Inside the front of a guarded bench machine, a rocker switch and a signal lamp need a housing that an operator can read and reach from in front and above.

The rocker is round: a 15 mm barrel, a 17 mm flange, 17 mm of depth with its tabs, and snaps that hold behind a 2.4 mm panel. The lamp is a 5 mm LED with a 5.8 mm rim, fitted from inside. Both work at 12 V. A 4 mm cable and two thin wires arrive from the rear.

The housing stands on a flat 10 mm board with two 3.4 mm holes, 18 mm apart across the machine, reached from below. A door closes 39 mm to the right of their midpoint. The load is a finger's push. Two a year.

A face sloping at 36 degrees can be seen and pressed from above, and gives the rocker depth without a tall box. The housing is 30 mm wide, 40 deep and 36 high at the back, 12 at the front.

The rocker's 15.2 mm hole sits 13 mm up the slope. The rocker's lowest edge then lies about 4 mm above the board. The lamp's 5.1 mm hole lies above it, at 30 mm. The walls are 2.4 mm, which is what the rocker's snaps need.

Two square posts at the rear have 2.4 mm pilot holes for tapping screws from below, so no screw shows and no insert is needed. A 6 mm hole low in the back wall lets in the cable. The box is open underneath, and I print it upright in PETG, with supports under the sloping face.

CAD program (FreeCAD, mm):

```python
"""Switch box."""

import math

import FreeCAD as App
import Part
from FreeCAD import Vector

X, Y, Z = Vector(1, 0, 0), Vector(0, 1, 0), Vector(0, 0, 1)
PILOT_29 = 2.4
BOX_HALF = 15
BOX_SIDE = [(0, 0), (0, 12), (33, 36), (40, 36), (40, 0)]
BOX_WALL = 2.4
BOX_SCREWS = [(-9, 34), (9, 34)]
ROCKER_AT, LAMP_AT = 13, 30


def prism(points, half):
    """An outline of corners (y, z) extruded along x, half to each side of the middle."""
    corners = [Vector(-half, y, z) for y, z in points]
    face = Part.Face(Part.makePolygon(corners + corners[:1]))
    return face.extrude(X * (2 * half))


BOX_SLOPE = App.Placement(
    Vector(0, *BOX_SIDE[1]),
    App.Rotation(X, math.degrees(math.atan2(BOX_SIDE[2][1] - BOX_SIDE[1][1], BOX_SIDE[2][0]))),
)


def make_switch_box():
    """Origin: on the base, at the middle of its front edge."""
    inner, down = BOX_HALF - BOX_WALL, BOX_SLOPE.Rotation.multVec(-Z)
    room = [(BOX_WALL, 0), (BOX_WALL, 10.8), (33.8, 33.6), (37.6, 33.6), (37.6, 0)]
    box = prism(BOX_SIDE, BOX_HALF).cut(prism(room, inner))
    posts = [Part.makeBox(8, 8, 33.7, Vector(x - 4, y - 4, 0)) for x, y in BOX_SCREWS]
    box = box.multiFuse(posts).removeSplitter()

    bores = [Part.makeCylinder(PILOT_29 / 2, 12, Vector(x, y, 0), Z) for x, y in BOX_SCREWS]
    for d, at in ((15.2, ROCKER_AT), (5.1, LAMP_AT)):
        bores.append(Part.makeCylinder(d / 2, BOX_WALL + 0.1, BOX_SLOPE.multVec(Vector(0, at, 0)), down))
    bores.append(Part.makeCylinder(6 / 2, BOX_WALL, Vector(0, BOX_SIDE[-1][0], 7), -Y))
    return box.cut(bores).removeSplitter()


result = make_switch_box()
Part.show(result)
```
